Job: carry the left drive wheel of a 4.1 kg floor robot and house its gears. Datum is the axle centre: x back, y up, z outward, in mm.

- Tyre: 70 across, z -21 to -1. Axle bush: 12 x 8.
- The arm swings down 28 degrees on a 4 mm pin at (-60, -9), held at z -30 and 20.
- Gears 36, 32 and 25 across at x 0, -22.4 and -41.6, z 2.8 to 12.8; the last two turn on 2 mm pins.
- Motor inboard at (-50.4, 12.1): 10 mm boss, two M2.5 screws 16 apart.
- A spring pulls back with 10 N at (-60, 32.5, 11.6).
- Stops at z 8 to 18: a roof at y 25; when dropped, a shelf at y -20.3, x 23 to 34.
- A lever switch ahead of the pivot and below it, its middle at z -9.5, must sense the drop. Its lever's tip, at (-63.5, -17, -5), gives way forward by 1.9 mm.

One tyre may carry 40 N. Keep its spray off the motor. A cover closes the gears. 200,000 a year.

Gear centres, axle and pivot must keep their distances while the wheel takes knocks, so case and arm are one moulding in tough PC-ABS. A 1.8 mm wall follows the gears with 1 mm of room, on a 2 mm floor.

The bush's boss reaches 4.4 mm into the wheel. That leaves the bush's middle only 9.6 mm from the tyre's, which keeps the tilting load small.

The pivot tube runs inboard to z -24. It fits the pin over its last 8 mm only and is relieved beyond. With a second bearing in the cover, the arm is guided at both ends. Below the 3 mm plate that joins them, the tube alone would stand only 0.4 to 0.8 mm from the case's wall: a slit 10.6 mm deep, which only a fragile blade of mould steel could form. So a web 7 mm wide fills it from z 0 to 10.6 and ties the tube to the wall. It runs into the rib that points to the motor, so no pit is left between the two. The plastic is up to 5 mm thick there, but a sink mark does no harm: the pin's bore is relieved at that height, and the gears have their 1 mm of room.

The horn for the spring and the tail for the stops are 4 mm fins in the spring's plane, so the pull doesn't bend the horn sideways. The tail's top meets the roof, and its underside lies flat on the shelf after 28 degrees. A cam under the pivot works the switch. A curved guard, 0.9 mm off the tyre, catches the spray.

The part in build123d (millimetres):

```python
"""Left wheel arm."""

import math
from build123d import *

DRAFT = 1
RIB_DRAFT = 0.6
WALL = 3
THIN = 2
PLAY, TIGHT, PIN_TIGHT = 0.2, 0.05, 0.015  # running clearance, press fit and press fit of thin pins, on the diameter
SMALL_PILOT = 1.8
SMALL_BOSS = 5.2
DROP_STOP_Z = 14.7
SHIFT = 0.3
PINION_12 = (0.5, 12, SHIFT)
FIRST_WHEEL, FIRST_PINION = (0.5, 48, -SHIFT), (0.6, 12, SHIFT)
SECOND_WHEEL, SECOND_PINION = (0.6, 52, -SHIFT), (0.8, 12, SHIFT)
AXLE_GEAR = (0.8, 44, -SHIFT)
CASE_H, CASE_WALL, THRUST, GEAR_ROOM = 13.6, 1.8, 0.6, 1  # gearcases stand on z = 0, open toward +z
PIN_D = 2
PIN_Z = 0.7
MOTOR_ROOM = 12
LARGE_FACE = dict(shaft=2.3, boss=10, boss_h=2, apart=16, thread=2.5, pitch=0.45, depth=3.6)  # of the motor
BUSH_OD = 12
BUSH_L = 8
BUSH_Z = THIN + THRUST - BUSH_L
WHEEL_D = 70
ARM_X = 132
ARM_PIVOT, ARM_HOOK, ARM_DROP = (-60, -9), (-60, 32.5), 28
ARM_EARS = [(19.5, -9.5), (-3, 21.5), (-28, -19), (-62, 3.5)]
PIVOT_D = 4
ARM_FIN = 4
WELL_X = (107, 150)
STOP_ROOF = 60
MUDGUARD_R = (35.9, 37.7)
MUDGUARD_ARC = (141, 185)
DROP_SWITCH = (122.5, -71.3)
DROP_CAM = 8.6


def polar(r, angle, at=(0, 0)):
    return (at[0] + r * math.cos(math.radians(angle)), at[1] + r * math.sin(math.radians(angle)))


def turned(point, angle, about=(0, 0)):
    x, y = point[0] - about[0], point[1] - about[1]
    return polar(math.hypot(x, y), math.degrees(math.atan2(y, x)) + angle, about)


def bearing(start, end):
    return math.degrees(math.atan2(end[1] - start[1], end[0] - start[0]))


def disc(d, at=(0, 0)):
    return Pos(*at) * Face(Wire.make_circle(d / 2))


def discs(d, places):
    return [disc(d, at) for at in places]


def outline(points, r=0):
    """A polygon with its corners rounded."""
    area = sum(a[0] * b[1] - a[1] * b[0] for a, b in zip(points, [*points[1:], points[0]]))
    face = Face(Wire.make_polygon([(*p, 0) for p in (points if area > 0 else points[::-1])]))
    return face.fillet_2d(r, face.vertices()) if r else face


def rect(x0, x1, y0, y1, r=0):
    return outline([(x0, y0), (x1, y0), (x1, y1), (x0, y1)], r)


def arc(r, a0, a1, at=(0, 0)):
    return Edge.make_three_point_arc(*[(*polar(r, a, at), 0) for a in (a0, (a0 + a1) / 2, a1)])


def closed(edges):
    """The face inside edges that are joined end to start by straight lines."""
    links = [Edge.make_line(a @ 1, b @ 0) for a, b in zip(edges, [*edges[1:], edges[0]]) if (a @ 1 - b @ 0).length > 1e-6]
    face = Face(Wire([*edges, *links]))
    return face if face.normal_at().Z > 0 else -face


def sector(r0, r1, a0, a1, at=(0, 0)):
    return closed([arc(r1, a0, a1, at), arc(r0, a1, a0, at)])


def hull(circles, grow=0):
    """The belt line round circles (centre, radius)."""
    outer = [max(circles, key=lambda c: turned(c[0], -a)[0] + c[1]) for a in range(360)]
    ring = [c for k, c in enumerate(outer) if c != outer[k - 1]]
    leave = [bearing(a[0], b[0]) - math.degrees(math.acos((a[1] - b[1]) / math.dist(a[0], b[0]))) for a, b in zip(ring, [*ring[1:], ring[0]])]
    return closed([arc(r + grow, leave[k - 1], leave[k - 1] + (leave[k] - leave[k - 1]) % 360, at) for k, (at, r) in enumerate(ring)])


def slot(a, b, w):
    return hull([(a, w / 2), (b, w / 2)])


def bar(a, b, w):
    return Pos(*a) * Rot(0, 0, bearing(a, b)) * rect(0, math.dist(a, b), -w / 2, w / 2)


def prism(sketch, z0, z1, draft=None, on=Plane.XY):
    """Extrudes a sketch from z0 to z1, narrowing toward z1. Walls to 3 mm go without draft."""
    draft = DRAFT * (abs(z1 - z0) > 3) if draft is None else draft
    solids = []
    for face in [f for s in (sketch if isinstance(sketch, list) else [sketch]) for f in s.faces()]:
        solid = Solid.extrude(Pos(0, 0, z0) * face, (0, 0, z1 - z0))
        if draft:
            sides = [f for f in solid.faces() if abs(f.normal_at().Z) < 0.5]
            solid = solid.draft(sides, Plane((0, 0, z0), z_dir=(0, 0, z1 - z0)), draft)
        solids.append(on.location * solid)
    return solids


def pad(sketch, z0, z1, draft=None, on=Plane.XY):
    add(prism(sketch, z0, z1, draft, on))


def pocket(sketch, z0, z1, draft=None, on=Plane.XY):
    add(prism(sketch, z0, z1, draft, on), mode=Mode.SUBTRACT)


def holes(d, places, z0, z1, on=Plane.XY):
    pocket(discs(d, places), z0, z1, 0, on)


def pilots(d, places, z0, z1):
    """Holes for thread-forming screws, on tapered core pins."""
    pocket(discs(d + 0.05, places), z0, z1, RIB_DRAFT)


def spun(profile, at=(0, 0)):
    """Revolves a profile of (radius, z) corners, or a sketch of it, about an upright axis."""
    face = outline(profile) if isinstance(profile, list) else profile
    return Pos(*at) * Solid.revolve(Plane.XZ.location * face, 360, Axis.Z)


def lead_in(d, places, z, way=-1, size=0.4):
    """Chamfers the mouths of holes that run from z the given way."""
    add([spun([(0, z), (d / 2 + size, z), (d / 2 - 0.1, z + way * (size + 0.1)), (0, z + way * (size + 0.1))], at) for at in places], mode=Mode.SUBTRACT)


def tip_radius(gear):
    module, teeth, shift = gear
    return module * (teeth / 2 + 0.9 + shift)


def spacing(a, b):
    return a[0] * (a[1] + b[1]) / 2


def train(*stages, face=LARGE_FACE):
    """Stages from the output back to the motor, each (wheel, pinion, direction): the centres of all shafts and the room round each."""
    centres = [(0, 0)]
    for wheel, pinion, direction in stages:
        centres.append(polar(spacing(wheel, pinion), direction, centres[-1]))
    radii = [tip_radius(wheel) + GEAR_ROOM for wheel, _, _ in stages] + [MOTOR_ROOM]
    ratio = math.prod(wheel[1] / pinion[1] for wheel, pinion, _ in stages)
    return dict(stages=stages, centres=centres, room=list(zip(centres, radii)), ratio=ratio, across=stages[-1][2] + 90, face=face)


def motor_screws(gears):
    return [polar(s * gears["face"]["apart"] / 2, gears["across"], gears["centres"][-1]) for s in (1, -1)]


WHEEL_STAGES = [(AXLE_GEAR, SECOND_PINION, 180), (SECOND_WHEEL, FIRST_PINION, 180), (FIRST_WHEEL, PINION_12, 126)]
LEFT_WHEEL_TRAIN = train(*WHEEL_STAGES)
AXLE_Z = WHEEL_D / 2


def case_walls(gears, ears):
    """Floor, wall and screw ears of a gearcase."""
    pad([hull(gears["room"], CASE_WALL), *discs(SMALL_BOSS, ears)], CASE_H, 0)


def case_room(gears, ears):
    """Hollows a gearcase and gives it its holes for gear pins and screws."""
    pins = gears["centres"][1:-1]
    pocket(hull(gears["room"]), CASE_H, THIN)
    pad(discs(5, pins), THIN, THIN + THRUST)
    holes(PIN_D - PIN_TIGHT, pins, PIN_Z, THIN + THRUST)
    pilots(SMALL_PILOT, ears, CASE_H, 3)


def motor_seat(gears, z):
    holes(gears["face"]["boss"] + 0.1, gears["centres"][-1:], z, z + THIN)
    holes(gears["face"]["thread"] + 0.3, motor_screws(gears), z, z + THIN)


def bush_seat():
    pad(disc(BUSH_OD + 4), 0, BUSH_Z)
    holes(BUSH_OD - TIGHT, [(0, 0)], BUSH_Z, THIN)
    pocket(disc(BUSH_OD - TIGHT), BUSH_Z + 2.4, THIN, -RIB_DRAFT)
    lead_in(BUSH_OD + TIGHT, [(0, 0)], THIN)


gears, (hook_x, hook_y) = LEFT_WHEEL_TRAIN, ARM_HOOK
inboard = WELL_X[0] + 1 - ARM_X
landing = [turned((y, DROP_STOP_Z - AXLE_Z), ARM_DROP, ARM_PIVOT) for y in (8, 29)]
with BuildPart() as arm:
    case_walls(gears, ARM_EARS)
    pad(hull([(ARM_PIVOT, 5), (gears["centres"][2], 9)]), CASE_H, CASE_H - WALL)
    pad(bar(ARM_PIVOT, gears["centres"][3], 2.4), CASE_H, 0)
    pad(bar(ARM_PIVOT, gears["centres"][2], 7), CASE_H, 0)  # fills the slit between the pivot tube and the case, as far as the rib above
    pad(disc(10, ARM_PIVOT), CASE_H, inboard)
    pad(slot(ARM_PIVOT, (ARM_PIVOT[0], ARM_PIVOT[1] - DROP_CAM), 3.2), CASE_H, DROP_SWITCH[0] + 1.5 - ARM_X, RIB_DRAFT)
    pad(sector(*MUDGUARD_R, *MUDGUARD_ARC), 0, inboard + 1, RIB_DRAFT)
    # the horn takes the spring's hook; the tail stops the arm at both ends of its travel
    horn = [(hook_x + 12, 20), (hook_x + 2, hook_y - 4), (hook_x + 2, hook_y + 3.5), (hook_x - 4.5, hook_y + 3.5), (hook_x - 4.5, hook_y + 1), (hook_x - 2.5, hook_y + 0.6),
            (hook_x - 2.5, hook_y - 0.6), (hook_x - 4.5, hook_y - 1.5), (hook_x - 3, 12)]
    tail = [*landing, (landing[1][0] - 2, STOP_ROOF - AXLE_Z), (13, STOP_ROOF - AXLE_Z), (2, 16)]
    pad([outline(horn), outline(tail)], CASE_H, CASE_H - ARM_FIN)
    case_room(gears, ARM_EARS)
    motor_seat(gears, 0)
    bush_seat()
    holes(PIVOT_D + PLAY, [ARM_PIVOT], inboard, inboard + 8)
    pocket(disc(PIVOT_D + 0.9, ARM_PIVOT), CASE_H, inboard + 8, RIB_DRAFT)

result = arm.part
```
